- Two of these form a closed guard round the deck of a tracked carrier, against dragged hose and dropped gear. 120 a year.
- Datum: centre of the deck's top face. The deck is 737 x 440 mm.
- Six flat tabs carry the guard. Their top faces are 2.7 mm above the deck and they reach out to y = ±236. They stand at x = -278.5, 0 and 236.5 on both sides, and are welded to the guard.
- Bolt heads 11.8 mm across stand 10 mm in from the deck's edge all round. A socket must reach them with the guard in place.
- Knocks by hand-carried gear; water and mud.
- No special bending tools can be bought for it.

A round tube has no edge to snag a hose, and it bends on ordinary formers. I use 16 x 1.5 mm S235 tube, which welds readily to the tabs.

The ring is split across its middle into two equal U shapes. Each has only two bends, and one piece serves front and rear. The tabs stand at different distances at the two ends, 236.5 and 278.5 mm, but both fall on the straight legs, which run to 346.5 mm.

The centreline lies 10 mm outside the deck's edge. The tube's inner side is then 2 mm beyond the edge and about 6 mm from the bolt heads, while the tabs still reach under its centre. The bend radius is 32 mm, twice the diameter. At the corners the tube passes over the deck, 2.7 mm above it. The halves are butt-welded at x = 0, over a pair of tabs.

The model, in build123d:

```python
"""Rail half. The origin lies level with the tube's centreline, 10.7 mm above the centre of the deck's top face."""

from build123d import *

HULL_FRONT = 452
HULL_REAR = -285
HULL_Y = 220
HULL_MID = (HULL_FRONT + HULL_REAR) / 2
RAIL_D, RAIL_WALL, RAIL_OUT, RAIL_R = 16, 1.5, 10, 32
RAIL_LEG, RAIL_Y = HULL_FRONT - HULL_MID + RAIL_OUT, HULL_Y + RAIL_OUT

with BuildPart() as rail:
    with BuildLine() as path:
        FilletPolyline((0, -RAIL_Y), (RAIL_LEG, -RAIL_Y), (RAIL_LEG, RAIL_Y), (0, RAIL_Y), radius=RAIL_R)
    with BuildSketch(Plane((0, -RAIL_Y, 0), z_dir=(1, 0, 0))):
        Circle(RAIL_D / 2)
        Circle(RAIL_D / 2 - RAIL_WALL, mode=Mode.SUBTRACT)
    sweep(path=path.line)

result = rail.part
```
